This plate is the bottom frame of a small tracked robot that also flies; 50 are needed a year, for use among splashes. From its centre (x right, y forward, mm) it carries four rotor motors at (±76, ±86), each on four M3 screws on a 16 mm circle and pulling up with 10.3 N. Shells bear on it 65 mm from each motor and take M3 screws at (±37.5, ±10) and (±31, ±139), and M5 at (0, −128) and (0, 138). M3 posts stand at (±31, ±21) and (0, ±48), with foam seals across their screws underneath. A 52 x 84 battery, its corners rounded to 3 mm, passes up through the middle. Belly covers need M3 threads at (±37.5, 0), (0, 59.5), (0, −64) and (0, ±107), and a sensor lead passes at (5, 53.5). From each motor a 3 mm rib runs inward, 35° off lengthwise, with 6 mm tabs at 28 and 60. Air must pass below the rotors.

Everything lies in one plane, so I rout the deck from 3 mm phenolic laminate: light, stiff and without tooling. Air must pass under the rotors, which leaves an X of four 13 mm arms on a central spine, with a 29 mm round pad under each motor.

An arm is weakest about 47 mm from its motor, where it is 13.4 mm wide and only begins to widen into the spine. At 10.3 N the stress there is 10.3 × 47/(13.4 × 3²/6) = 24 MPa even if the rib carried nothing. The rib's outer slot leaves 9.8 mm of width, and at its inner end, 33 mm from the motor, the stress is 10.3 × 33/(9.8 × 3²/6) = 23 MPa. At the inner slot the arm is already much wider. The 3.2 mm wide slots suit a 3 mm cutter and leave room for glue.

The battery opening is 53.2 x 85.2, which gives 0.6 mm all round. The M3 screws for shells and posts are countersunk from below, so the foam seals lie flat across those of the posts. The belly covers' threads are press nuts in 4.2 mm holes, because laminate holds no good thread of its own. Each motor's shaft end gets an 8 mm hole. Three 12 mm holes lighten the front pad.

CAD program (build123d, mm):

```python
"""Lower deck."""

import math
from build123d import *

ROTOR_X, ROTOR_Y = 76, 86
ROTOR_MOTOR_D = 28
ROTOR_BOLT_CIRCLE, ROTOR_SHAFT_HOLE = 16, 8  # The 16 x 16 base of a 22xx motor: four M3, with 16 between opposite holes
DECK_T = 3
CARRIER_SCREWS = [(37.5, 10), (31, 139)]
ARM_ANGLE = 235
ARM_W = 13
RIB_TABS = (28, 60)
TAB_L = 6
TAB_ROOT_R = 1.6
BLOCK_SCREW_Y, NOSE_SCREW_Y = -128, 138
BATTERY = (52, 84, 38.5)
BATTERY_PLAY = 0.6
STRIP_EAR_Y = 107
SENSOR_SCREW_Y, TAIL_SCREW_Y = 59.5, 64  # They differ, so that neither cover fits in the other's place
THUMB_X = 37.5
FLOW_LEAD = (5, 53.5)
FLOW_HOLE = 5
CLAMP_X = 31
STANDOFF_Y = 48
CLAMP_SCREW_Y = 21
CLEAR = {2: 2.4, 2.5: 2.9, 3: 3.4, 4: 4.5, 5: 5.5}
SINK_D = 6.9
CLINCH_D = 4.2
FLIP = Rot(180, 0, 0)
SIDES = (1, -1)


def mirrored(*points, axis=0):
    """The points and their mirror images; one on the mirror plane stands once."""
    return [tuple(v * way if k == axis else v for k, v in enumerate(p)) for p in points for way in (SIDES if p[axis] else (1,))]


def four(x, y):
    return [(x, y), (-x, y), (-x, -y), (x, -y)]


def polar(radius, angle):
    return radius * math.cos(math.radians(angle)), radius * math.sin(math.radians(angle))


ROTORS = four(ROTOR_X, ROTOR_Y)
CLAMP_SCREWS = four(CLAMP_X, CLAMP_SCREW_Y)
STANDOFFS = [*CLAMP_SCREWS, (0, STANDOFF_Y), (0, -STANDOFF_Y)]
DECK_SCREWS = [p for spot in CARRIER_SCREWS for p in four(*spot)]
BELLY_SCREWS = [(0, SENSOR_SCREW_Y), (0, STRIP_EAR_Y), (0, -TAIL_SCREW_Y), (0, -STRIP_EAR_Y)]
THUMB_SCREWS = mirrored((THUMB_X, 0))
BELLY_NUTS = BELLY_SCREWS + THUMB_SCREWS
ROTOR_HOLES = four(*polar(ROTOR_BOLT_CIRCLE / 2, 45))
MOTOR_SCREWS = [(x + u, y + v) for x, y in ROTORS for u, v in ROTOR_HOLES]
ARMS = [Pos(*spot) * Rot(0, 0, angle) for spot, angle in zip(ROTORS, (ARM_ANGLE, 180 - ARM_ANGLE, ARM_ANGLE - 180, -ARM_ANGLE))]


def on_arm(along, aside=0):
    """A place on the front right arm, from its motor inward and aside toward the spine."""
    return tuple((ARMS[0] * Pos(along, -aside)).position)[:2]


def contour(circles):
    """The face inside a string laid anticlockwise round circles (x, y, radius); a negative radius is a hollow."""
    runs = []
    for (x0, y0, r0), (x1, y1, r1) in zip(circles, circles[1:] + circles[:1]):
        normal = math.atan2(y1 - y0, x1 - x0) - math.acos((r0 - r1) / math.hypot(x1 - x0, y1 - y0))
        runs.append(normal)
    edges = []
    on = lambda c, angle: (c[0] + c[2] * math.cos(angle), c[1] + c[2] * math.sin(angle))
    for k, circle in enumerate(circles):
        way = math.copysign(1, circle[2])
        sweep = way * (way * (runs[k] - runs[k - 1]) % math.tau)
        edges.append(Edge.make_three_point_arc(on(circle, runs[k - 1]), on(circle, runs[k - 1] + sweep / 2), on(circle, runs[k])))
        edges.append(Edge.make_line(on(circle, runs[k]), on(circles[(k + 1) % len(circles)], runs[k])))
    return Face(Wire(edges))


def deck_outline():
    """An X of four arms on a spine with a pad at each end."""
    hollow = lambda along, way, r: (*on_arm(along, way * (ARM_W / 2 + r)), -r)
    side = [hollow(64.5, -1, 10), hollow(19, -1, 6), (ROTOR_X, ROTOR_Y, ROTOR_MOTOR_D / 2 + 0.5), hollow(19, 1, 6), hollow(44.5, 1, 8), (20, 58, -8), (32, 103, -20), (*CARRIER_SCREWS[1], 5.5)]
    front = [*side, (0, NOSE_SCREW_Y, 8), *[(-x, y, r) for x, y, r in reversed(side)]]
    rear = [*side, (20, 146, -5), (-20, 146, -5), *[(-x, y, r) for x, y, r in reversed(side)]]
    return contour(front + [(-x, -y, r) for x, y, r in rear])


def battery_hatch():
    with BuildSketch() as hatch:
        RectangleRounded(BATTERY[0] + 2 * BATTERY_PLAY, BATTERY[1] + 2 * BATTERY_PLAY, 3.2)
    return hatch.face()


def rib_slots():
    with BuildSketch() as slots:
        with Locations(*[arm * Pos(along, 0) for arm in ARMS for along in RIB_TABS]):
            SlotCenterToCenter(TAB_L + 2 * TAB_ROOT_R + 0.1, DECK_T + 0.2)
    return slots.faces()


DECK_HOLES = {CLEAR[3]: MOTOR_SCREWS + DECK_SCREWS + STANDOFFS, CLINCH_D: BELLY_NUTS, FLOW_HOLE: [FLOW_LEAD], CLEAR[5]: [(0, BLOCK_SCREW_Y), (0, NOSE_SCREW_Y)], ROTOR_SHAFT_HOLE: ROTORS, 12: [(0, 122), *mirrored((16, 134))]}

with BuildPart() as deck:
    with BuildSketch():
        add(deck_outline())
        add([battery_hatch(), *rib_slots()], mode=Mode.SUBTRACT)
        for d, spots in DECK_HOLES.items():
            with Locations(*spots):
                Circle(d / 2, mode=Mode.SUBTRACT)
    extrude(amount=DECK_T)
    with Locations(*[Pos(x, y) * FLIP for x, y in DECK_SCREWS + STANDOFFS]):
        CounterSinkHole(CLEAR[3] / 2, SINK_D / 2, counter_sink_angle=90)

result = deck.part
```
